A castor beam rocks 4° each way on this piece, which also sets the distance between the two sheet brackets that carry it. The beam has two bronze bushes of 8.0 mm bore and measures 22.0 mm over their flanges. It must rock freely when everything is tight. Each bracket is 1.9 mm thick, with a 5.3 mm hole on the axis for an M5 x 10 button-head screw put in from outside. One bracket can shift slightly until its foot is fixed, so it will follow your length.

Steady load is 63 N across the axis. When a castor strikes a sill, we estimate 1,460 N across one end. The place is open to the floor: dust, some damp, no regular oiling. We build 200 robots a year, with one of these in each.

The screws must clamp the brackets without clamping the beam, so the piece is a spacer 22.5 mm long: the beam's 22.0 plus 0.5 mm of end float. Its outside is 7.96 mm, which leaves 0.04 mm in the bushes.

I turn it from 303 stainless, which cuts well and does not rust where wheels bring in damp. It is drilled 4.2 mm right through and tapped M5 for 10 mm from each end. A 10 mm screw less 1.9 mm of bracket enters 8.1 mm, so it cannot bottom before it clamps. The wall outside the thread is 1.5 mm.

It is parted off the bar, then turned round to face it to length and tap the second end. Chamfers of 0.3 mm lead it into the bushes and keep burrs off the clamped faces.

The model, in build123d:

```python
"""Pivot sleeve."""

from build123d import *

BASE = (Align.CENTER, Align.CENTER, Align.MIN)
M5 = 5
ARM_HUB_W = 18
BUSH_FLANGE_L = 2
END_FLOAT = 0.5
SLEEVE_D, SLEEVE_BORE, SLEEVE_THREAD_L, SLEEVE_CHAMFER = 7.96, 4.2, 10, 0.3  # tapped M5 at both ends
SLEEVE_L = ARM_HUB_W + 2 * BUSH_FLANGE_L + END_FLOAT


def facing(point, way):
    return Plane(point, z_dir=way).location


with BuildPart() as sleeve:
    Cylinder(SLEEVE_D / 2, SLEEVE_L, align=BASE)
    chamfer(sleeve.edges().filter_by(GeomType.CIRCLE), SLEEVE_CHAMFER)
    Hole(SLEEVE_BORE / 2)
    with Locations(facing((0, 0, 0), (0, 0, -1)), (0, 0, SLEEVE_L)):
        Hole(M5 / 2, SLEEVE_THREAD_L)

result = sleeve.part
```
